- Joins three outrigger struts to the bearing housing that an airship's tilting engine turns in.
- Datum: tilt axis; angles from straight forward, upward positive.
- Housing, outboard: six M10 threads on a 170 mm circle, at ±30°, ±90° and ±150°. The plate also retains a bearing ring of 140 mm outside diameter.
- Turning inside the plate: a nut of 120 mm and an encoder ring of 122 mm.
- Struts, inboard: 60 mm steel tubes, centres 145 mm from the axis at 51°, 122° and -24°, leaning outward by up to 42°.
- Encoder head, inboard: two M4 screws 30 mm apart, 86 mm forward.
- Load: 7.5 kN acting 0.65 m outboard, a moment of 4.9 kN m.
- Outdoors. Four a year.

Steel struts have to be welded on, so the plate is S355, laser cut, then drilled and tapped.

The bore must pass the 122 mm encoder ring and still hold the 140 mm bearing ring. At 128 mm it clears the one by 3 mm and overlaps the other by 6 mm all round.

A leaning 60 mm tube makes a footprint about 81 mm long, which reaches 186 mm from the axis. A diameter of 380 mm leaves 4 mm outside it for the weld.

For thickness I let one strut take the whole moment: 4.9 kN m / 0.145 m = 34 kN, 60 mm outside the screws. Over a strip 150 mm wide, 20 mm of plate sees about 200 MPa. At 12 mm it would be 560 MPa, beyond yield.

The part in FreeCAD (millimetres):

```python
"""Apex plate. The origin is on the tilt axis, halfway through the plate; y points forward and z inboard."""

import math
import FreeCAD as App
import Part
from FreeCAD import Vector

APEX_D = 380
HOUSING_PCD = 170
TOP_T = 20
END_BORE = 128
SENSOR_R, SENSOR_SCREWS = 86, 30
CLEAR = {3: 3.4, 4: 4.5, 5: 5.5, 6: 6.6, 8: 9, 10: 11, 12: 13.5, 16: 17.5, 20: 22}


def sin(degrees):
    return math.sin(math.radians(degrees))


def cos(degrees):
    return math.cos(math.radians(degrees))


def ring_of(count, radius, first=0):
    return [(radius * cos(first + 360 * k / count), radius * sin(first + 360 * k / count)) for k in range(count)]


def round_plate(d, thickness, x=0, y=0):
    """A flat round piece, half of it on each side of the XY plane."""
    return Part.makeCylinder(d / 2, thickness, Vector(x, y, -thickness / 2))


HOUSING_SCREWS = ring_of(6, HOUSING_PCD / 2)
SENSOR_HOLES = [(side * SENSOR_SCREWS / 2, SENSOR_R) for side in (-1, 1)]


def end_plate(outline_d, thickness, *holes):
    """It closes a housing and holds the outer ring of a bearing."""
    cutters = [round_plate(END_BORE, thickness)]
    for d, centres in ((CLEAR[10], HOUSING_SCREWS), *holes):
        cutters += [round_plate(d, thickness, x, y) for x, y in centres]
    return round_plate(outline_d, thickness).cut(cutters)


result = end_plate(APEX_D, TOP_T, (4, SENSOR_HOLES))
Part.show(result)
```
